This part carries gas through a small flow meter and holds everything else; 20,000 a year. From the middle of its underside (mm, x along the gas, z up), it takes at z 13.5 two steel port spigots, 14.0 across with a 14.7 neck, reaching from x ±25 in to ±16, sealed at x ±18.5 by 11.5 × 1.5 O-rings in grooves 11.8 across, and held by 0.8 thick clips against a face at x ±22, legs 11 apart; on each side two 13.9 screens, 0.4 thick, with a 2.2 rubber spacer between them, from x ±13 to ±16; a keyed 10.9 restriction with a 13.8 cuff at x 10.8 to 13; a sensor board at z 25 (2 mm screws at ±7.8, ±4.2) with a 2 mm chip hanging at its centre; a main board at z 29 (2 mm screws at x ±17.4); a 50 × 18 snap-on cover, 1.2 thick, with windows at x ±12.5, z 27 to 29, and a 10.8 socket slot; and two M3 cross screws 18 apart. Dry air, nitrogen or oxygen reaches 8 bar; each port is pulled with 270 N.

Injection moulding in PBT-GF30 gives gas path, gland, bosses and snap barbs in one shot, with 0.5° draft and slides for the bore and sides. The block is cored from above and below to a tube with walls of about 1.7 mm; at the port seal 8 bar makes 3.4 MPa of hoop stress.

Each clip bears on a 3 mm end wall, and two bridges between its legs tie that wall to the tube. The bore steps up towards the ports, so that the O-rings pass the clip slots uncut.

On top, a channel 3.2 wide and 1.5 deep runs under the chip. Taps at x ±4 narrow to 1.0 mm orifices, which meter the bypass. Round the channel a gland 1.9 wide and 1.2 deep squeezes a 1.5 mm cord by 20%.

The 3.4 mm cross holes sit 3 mm above the base in solid sleeves, about 2 mm clear of the gas. Ramped barbs catch the cover by 0.5 mm, and a tongue closes its slot below the socket.

CAD program (build123d, mm):

```python
"""Flow body."""

from math import radians, tan
from build123d import *

DRAFT = 0.5
SLOPE = tan(radians(DRAFT))
SIDES = (1, -1)
LENGTH = 50
WIDTH = 18
CORNER_R = 2
SEAM_Z, AXIS_Z, COLLAR_D, COLLAR_R = 25, 13.5, 20.2, 0.5
MOUNT_D, MOUNT_PITCH, MOUNT_Z = 3.4, 18, 3  # ISO 273 medium clearance for M3
PRY_W, PRY_H, PRY_R = 5, 2.2, 0.8  # notch that lets a screwdriver in over the clip's back
SNAP_X, SNAP_Z, SNAP_W, SNAP_H, CATCH = 12.5, 27, 4.5, 2, 0.5
BODY_WALL, END_WALL, TUBE_WALL, STEP_WALL, COVER_WALL, RIB, PLAY = 2.4, 3, 1.7, 2, 1.2, 1.2, 0.1
LIP_L, LIP_H = 41, 4
SEAT_D, SEAT_X, THROAT_D, SHOULDER_D = 14.1, 13, 11.1, 9.6
ELEMENT_L = 5
KEY_L = 2.5
KEY_T = 0.8
KEY_RISE = 0.6
CONE = 0.5
CUFF_L = 2.2
CUFF_GAP = 0.3
SCREEN_T = 0.4
SPACER_L = 2.2
TAP_X, TAP_D, TAP_H, ORIFICE_D = 4, 1.6, 4.4, 1  # about 1.3% of the full 100 L/min goes this way
CHANNEL_L, CHANNEL_W, CHANNEL_H, CHANNEL_WALL = 7, 3.2, 1.5, 0.8  # long between the centres of its round ends
GLAND_W = 1.9
GLAND_H = 1.2
GASKET_W = CHANNEL_W + 2 * CHANNEL_WALL + GLAND_W
STEP_X = SEAT_X - CUFF_L - CUFF_GAP
CONE_X = CONE + PLAY - ELEMENT_L / 2
WAIST_X = CONE_X - (THROAT_D - SHOULDER_D) / 2
NECK_D = 14.7
CLIP_GROOVE_D = 11
LEAD_L = 0.8
SLOT_W = 1
SLOT_L = 2.15
SLOT_R = 0.3
BRIDGE_T = 2
BRIDGE_UP = 9
TIP_X = SEAT_X + 2 * SCREEN_T + SPACER_L
END_WALL_X = LENGTH / 2 - END_WALL
BRIDGE_W = CLIP_GROOVE_D - 3 * PLAY
BAY_W = 10.8
BOARD_T = 1
SENSOR_T = 0.8
PLATE_T = 1
SHORT_SCREW = 7
LONG_SCREW = 18
PILOT_D = 1.6
BOSS_D = 4.2
TIP_ROOM = 0.6
BOSS_X = 7.8
BOSS_Y = 4.2
POST_X = 17.4
CARRIER_H = 9.2
BOSSES = [(i * BOSS_X, j * BOSS_Y) for i in SIDES for j in SIDES]
POSTS = [(i * POST_X, 0) for i in SIDES]
MAIN_Z = SEAM_Z + LIP_H
SOCKET_Z = MAIN_Z + BOARD_T
DISPLAY_Z = SOCKET_Z + CARRIER_H
SWITCH_Z = DISPLAY_Z + BOARD_T


def gas_bore():
    """The passage along x: the keyed throat and cone for the flow element between two seats, stepped so that the O-rings pass the clip slots uncut."""
    end, slot, neck, throat = LENGTH / 2, END_WALL_X - SLOT_W - PLAY, (NECK_D + PLAY) / 2, THROAT_D / 2

    def port(floor):
        return [(end, 0), (end, neck + 2 * PLAY), *[(x, neck + (x - slot) * SLOPE) for x in (end - LEAD_L / 2, slot)],
                *[(x, SEAT_D / 2 + (x - TIP_X) * SLOPE) for x in (slot - LEAD_L, floor)], (floor, throat + (floor - CONE_X) * SLOPE)]

    with BuildPart() as bore:
        with BuildSketch():
            Polygon(*port(STEP_X), (CONE_X, throat), (WAIST_X, SHOULDER_D / 2), *[(-x, r) for x, r in reversed(port(SEAT_X))], align=None)
        revolve(axis=Axis.X)
        with BuildSketch(Plane.YZ.offset(STEP_X)), Locations((throat, 0)):
            Rectangle(2 * KEY_RISE, KEY_T + 2 * PLAY)
        extrude(amount=-KEY_L)
    return Pos(0, 0, AXIS_Z) * bore.part


axis_plane, seam, lip_top = Plane.XY.offset(AXIS_Z), Plane.XY.offset(SEAM_Z), Plane.XY.offset(MAIN_Z)
lip_x, lip_y, inner_w = LENGTH / 2 - COVER_WALL - PLAY, WIDTH / 2 - COVER_WALL - PLAY, WIDTH - 2 * BODY_WALL
with BuildPart() as body:
    # Block, with a round collar that fills its corners at the ports
    with BuildSketch(Plane.YZ), Locations((0, AXIS_Z)):
        Circle(COLLAR_D / 2)
        Rectangle(WIDTH, COLLAR_D, mode=Mode.INTERSECT)
    extrude(amount=LENGTH / 2, both=True)
    with BuildSketch():
        RectangleRounded(LENGTH, WIDTH, COLLAR_R)
    extrude(amount=SEAM_Z, mode=Mode.INTERSECT)
    with BuildSketch():
        RectangleRounded(LENGTH, WIDTH, CORNER_R)
    extrude(amount=SEAM_Z)
    # Lips inside the cover, with four ramped barbs
    with BuildSketch(seam):
        Rectangle(LIP_L, 2 * lip_y)
    extrude(amount=LIP_H, taper=DRAFT)
    with BuildSketch(seam):
        Rectangle(lip_x, BAY_W, align=(Align.MAX, Align.CENTER))
    extrude(amount=LIP_H, taper=DRAFT)
    tip, sill = lip_y + PLAY + CATCH, SNAP_Z + PLAY
    barb = [(tip, sill), (tip, sill + 0.4), (lip_y - PLAY, SNAP_Z + SNAP_H - PLAY / 2)]
    with BuildSketch(*[Plane.YZ.offset(i * SNAP_X) for i in SIDES]):
        Polygon(*barb, *[(-y, z) for y, z in reversed(barb)], align=None)
    extrude(amount=SNAP_W / 2 - 2 * PLAY, both=True)
    # Tongue that shuts the cover's slot and backs the socket
    with BuildSketch(seam), Locations((LENGTH / 2 - COVER_WALL / 2, 0)):
        Rectangle(COVER_WALL, BAY_W - 2 * PLAY)
    extrude(amount=SOCKET_Z - SEAM_Z - PLAY, taper=DRAFT)
    # Cored from above and below down to the gas tube
    for reach in (MAIN_Z - AXIS_Z, -AXIS_Z):
        with BuildSketch(axis_plane):
            Rectangle(2 * END_WALL_X, inner_w)
        extrude(amount=reach, taper=-DRAFT, mode=Mode.SUBTRACT)
    tube = [(LENGTH / 2, 0), (LENGTH / 2, SEAT_D / 2 + TUBE_WALL), *[(STEP_X - STEP_WALL, d / 2 + TUBE_WALL) for d in (SEAT_D, THROAT_D)]]
    with BuildSketch(axis_plane):
        Polygon(*tube, *[(-x, r) for x, r in reversed(tube)], align=None)
    revolve(axis=Axis((0, 0, AXIS_Z), (1, 0, 0)))
    # Bridges that tie each end wall to the tube between the clip's legs; the clip hooks over the upper one
    for reach in (BRIDGE_UP, PRY_H - AXIS_Z):
        with BuildSketch(axis_plane), GridLocations(2 * END_WALL_X, 0, 2, 1):
            Rectangle(2 * BRIDGE_T, WIDTH - BODY_WALL)
        extrude(amount=reach, taper=DRAFT)
    # Sleeves from wall to wall that bear the mounting screws, and a stud for the gate
    with BuildSketch():
        with GridLocations(MOUNT_PITCH, 0, 2, 1):
            Rectangle(MOUNT_D + 2 * RIB, WIDTH - BODY_WALL)
        Circle(BODY_WALL / 2)
    extrude(amount=AXIS_Z, taper=-DRAFT)
    # Sealing land, screw bosses and board posts
    with BuildSketch(seam):
        SlotCenterToCenter(CHANNEL_L, GASKET_W + GLAND_W + 2 * RIB)
    extrude(amount=AXIS_Z - SEAM_Z, taper=-DRAFT)
    with BuildSketch(seam):
        with Locations(BOSSES):
            Circle(BOSS_D / 2)
        with GridLocations(2 * BOSS_X, BOSS_Y + lip_y, 2, 2):
            Rectangle(BOSS_D, lip_y - BOSS_Y)
    extrude(amount=AXIS_Z - SEAM_Z, taper=-DRAFT)
    with BuildSketch(lip_top), Locations(POSTS):
        Circle(BOSS_D / 2)
    extrude(amount=AXIS_Z - MAIN_Z, taper=-DRAFT)
    with Locations(seam), Locations(BOSSES):
        Hole(PILOT_D / 2, SHORT_SCREW - SENSOR_T - PLATE_T + TIP_ROOM)
    with Locations(lip_top), Locations(POSTS):
        Hole(PILOT_D / 2, LONG_SCREW - (SWITCH_Z - MAIN_Z) + TIP_ROOM)
    # Gland, bypass channel with walls up to the board, two taps that end in the metering orifices, and the bore
    with BuildSketch(seam):
        SlotCenterToCenter(CHANNEL_L, GASKET_W + GLAND_W)
        SlotCenterToCenter(CHANNEL_L, GASKET_W - GLAND_W, mode=Mode.SUBTRACT)
    extrude(amount=-GLAND_H, mode=Mode.SUBTRACT)
    with BuildSketch(seam):
        SlotCenterToCenter(CHANNEL_L, CHANNEL_W)
    extrude(amount=-CHANNEL_H, mode=Mode.SUBTRACT)
    with Locations(seam), GridLocations(2 * TAP_X, 0, 2, 1):
        CounterBoreHole(ORIFICE_D / 2, TAP_D / 2, TAP_H, SEAM_Z - AXIS_Z)
    add(gas_bore(), mode=Mode.SUBTRACT)
    # A slot for each leg of the clips; they also vent the cover
    for reach in (SEAM_Z - AXIS_Z, -AXIS_Z):
        with BuildSketch(axis_plane), GridLocations(2 * END_WALL_X - SLOT_W, BRIDGE_W + SLOT_L, 2, 2):
            RectangleRounded(SLOT_W, SLOT_L, SLOT_R)
        extrude(amount=reach, taper=-DRAFT, mode=Mode.SUBTRACT)
    # Pry notches and mounting holes
    with BuildSketch(*[Plane.YZ.offset(i * LENGTH / 2) for i in SIDES]):
        RectangleRounded(PRY_W, 2 * PRY_H, PRY_R)
    extrude(amount=END_WALL, both=True, mode=Mode.SUBTRACT)
    with Locations([Plane((0, j * WIDTH / 2, MOUNT_Z), x_dir=(1, 0, 0), z_dir=(0, j, 0)) for j in SIDES]), GridLocations(MOUNT_PITCH, 0, 2, 1):
        CounterSinkHole(MOUNT_D / 2, MOUNT_D / 2 + 0.15, WIDTH / 2, 90)

result = body.part
```
